Our robot carries a pennant on a glass-fibre rod, 6 mm across and 560 mm long. Depot staff take the flag off by hand before loading a van. Design the fitting between the rod and the base on the robot's flank.

Datum: the seat in the base, with up positive. The seat is the floor of a round socket, 15.5 mm wide and 3 mm deep, with an M8 thread going 14 mm down from it. The rod's lower end stands at 68 mm. The axis is 11 mm from the flank, and a light strip there stands 1 mm proud, so nothing may reach 10 mm from the axis.

Wind of 15 m/s pushes with 3 N, 600 mm above the seat. Rain and road salt. One per robot, 100 a year.

Wind bends the fitting most at its foot: 3 N × 600 mm = 1,800 N mm. The thinnest section is the relief above the M8 thread, 6.2 mm across. Its stress is 1,800 / 23.4 mm³ = 77 MPa, against about 275 for aluminium 6061-T6. Turned bar suits a round part at 100 a year, and anodising protects it from salt.

A shoulder 15 mm across seats in the socket and leaves 2.5 mm to the light strip. The body stays 15 mm thick up to 55 mm, which gives a hand something to turn.

From there it tapers to 9 mm at its upper end, 108 mm up. The rod is glued 40 mm deep into a 6.1 mm bore. The wall is about 1.5 mm at the mouth, so the stiffness falls off toward the rod instead of ending in a step.

The part in CadQuery (millimetres):

```python
"""Ferrule."""

import cadquery as cq

FERRULE_Z = 492
FERRULE_L = 108
ROD_D = 6
ROD_Z = 560

FERRULE_PROFILE = [
    (0, -12),
    (3.1, -12),
    (4, -11.1),
    (4, -2.5),
    (3.1, -2.5),
    (3.1, 0),
    (7.5, 0),
    (7.5, 55),
    (4.5, FERRULE_L),
    (ROD_D / 2 + 0.05, FERRULE_L),
    (ROD_D / 2 + 0.05, ROD_Z - FERRULE_Z),
    (0, ROD_Z - FERRULE_Z),
]

# (radius, z) corners revolved about z
result = (
    cq.Workplane("XZ")
    .polyline(FERRULE_PROFILE)
    .close()
    .revolve(360, (0, 0, 0), (0, 1, 0))
)
```
